- Closes one side of a robot's upper arm, over a belt drive on the right and loose leads on the left. The two openings are mirror images.
- Datum: the elbow axis, where it crosses the plane of the casting's rim.
- The rim is about 4.5 mm wide, and widens to about 9 mm in a boss round each screw thread. Its outer edge follows a 67 mm radius about the datum and a 52 mm radius about a point 204 mm down the arm, joined by tangents.
- Three M4 threads, 10 mm deep, lie 62.5 mm from the datum: left, right and straight above. Three more lie 47.5 mm from the lower centre: left, right and straight below.
- Pulleys of 54 mm diameter, at the datum and 202.5 mm below it, stand up to 11.5 mm out of the rim plane.
- Sees knocks and hands, indoors; comes off for belt work.
- 600 a year.

The cover must clear 11.5 mm of pulley and follow a long rounded rim on both sides of the arm. At 600 a year it is moulded in ABS. The outline is symmetrical about the arm's long axis, so one mould serves left and right.

Height is 16 mm: 11.5 for the pulley, 2 of clearance and a 2.5 mm wall. The sides lean 2° for release, and the outer edge has a 4 mm radius.

Six bosses reach down to the rim, so the screws clamp on solid plastic and don't bend the roof. Each head sits in an 8 mm recess, sunk 0.5 mm below the face. The recesses are open toward the edge. With the screws only 4.5 mm inside the outline, a closed recess would leave a sliver under 0.5 mm thick.

The model, in build123d:

```python
"""Upper arm cover. The origin lies in the rim's plane, 430 mm down the arm from the elbow axis; x runs up the arm, and z outward."""

import math
from build123d import *

UPPER_ARM = 430
DRAFT = 1
COVER_WALL = 2.5
SLOPE = math.tan(math.radians(DRAFT))
CLEARANCE = {3: 3.4, 4: 4.5, 5: 5.5, 6: 6.6, 10: 11}
CAP_HEAD = {3: (5.5, 2.5), 4: (7, 3), 5: (8.5, 4), 6: (10, 5), 8: (13, 6), 10: (16, 8)}  # ISO 4762: across, key
PRONG_OUT = 90
ARM_COVER_Y = 106
PRONG_R = 67
PRONG_END_R = 52
PRONG_END_Z = 226
SCREW_EDGE = 4.5
LOW = (Align.CENTER, Align.CENTER, Align.MIN)


def up(z):
    return Pos(0, 0, z)


ARM_COVER_HOLES = [Pos(z, 0) * Rot(0, 0, a + turn) * Pos(r - SCREW_EDGE, 0) for z, r, a in ((UPPER_ARM, PRONG_R, 0), (PRONG_END_Z, PRONG_END_R, 180)) for turn in (-90, 0, 90)]


def link_outline(x0, r0, x1, r1):
    """Two circles on the x axis and their tangents."""
    sine = (r0 - r1) / (x1 - x0)
    cosine = math.sqrt(1 - sine ** 2)
    a, b = (x0 + r0 * sine, r0 * cosine), (x1 + r1 * sine, r1 * cosine)
    with BuildSketch() as outline:
        with BuildLine():
            ThreePointArc(a, (x0 - r0, 0), (a[0], -a[1]))
            Line((a[0], -a[1]), (b[0], -b[1]))
            ThreePointArc((b[0], -b[1]), (x1 + r1, 0), b)
            Line(b, a)
        make_face()
    return outline.sketch


def prong_outline(grow=0.0):
    return link_outline(PRONG_END_Z, PRONG_END_R + grow, UPPER_ARM, PRONG_R + grow)


def recess(d, depth, draft=2, root=0):
    """A screw's recess along z, open toward x; root: the fillet round its floor."""
    with BuildPart() as tool:
        with BuildSketch():
            with Locations((8, 0)):
                SlotCenterToCenter(16, d)
        extrude(amount=depth, taper=-draft)
        if root:
            fillet(tool.faces().sort_by(Axis.Z)[0].edges(), root)
    return tool.part


def side_cover_shape(outline, depth, screws, m, inset):
    seat, head = depth - m - 0.5, CAP_HEAD[m][0] + 1
    with BuildPart() as body:
        extrude(outline(-inset), depth - inset, taper=2)
        fillet(body.faces().sort_by(Axis.Z)[-1].edges(), 4 - inset)
        with Locations(*screws):
            if inset:
                add(up(-1) * recess(CLEARANCE[m] + 3.4, depth, 1), mode=Mode.SUBTRACT)
                add(up(seat - 2) * recess(head + 3.6, depth), mode=Mode.SUBTRACT)
            else:
                add(up(seat) * recess(head, depth), mode=Mode.SUBTRACT)
    return body.part


def screw_holes(places, m, depth, series=CLEARANCE):
    with Locations(*places):
        Cone(series[m] / 2 + depth * SLOPE / 2, series[m] / 2, depth, align=LOW, mode=Mode.SUBTRACT)


ARM_COVER_H = ARM_COVER_Y - PRONG_OUT


def upper_arm_cover_shape(inset):
    return side_cover_shape(prong_outline, ARM_COVER_H, ARM_COVER_HOLES, 4, inset)


with BuildPart() as cover:
    add(upper_arm_cover_shape(0))
    add(upper_arm_cover_shape(COVER_WALL), mode=Mode.SUBTRACT)
    screw_holes(ARM_COVER_HOLES, 4, ARM_COVER_H - 4.5)

result = cover.part
```
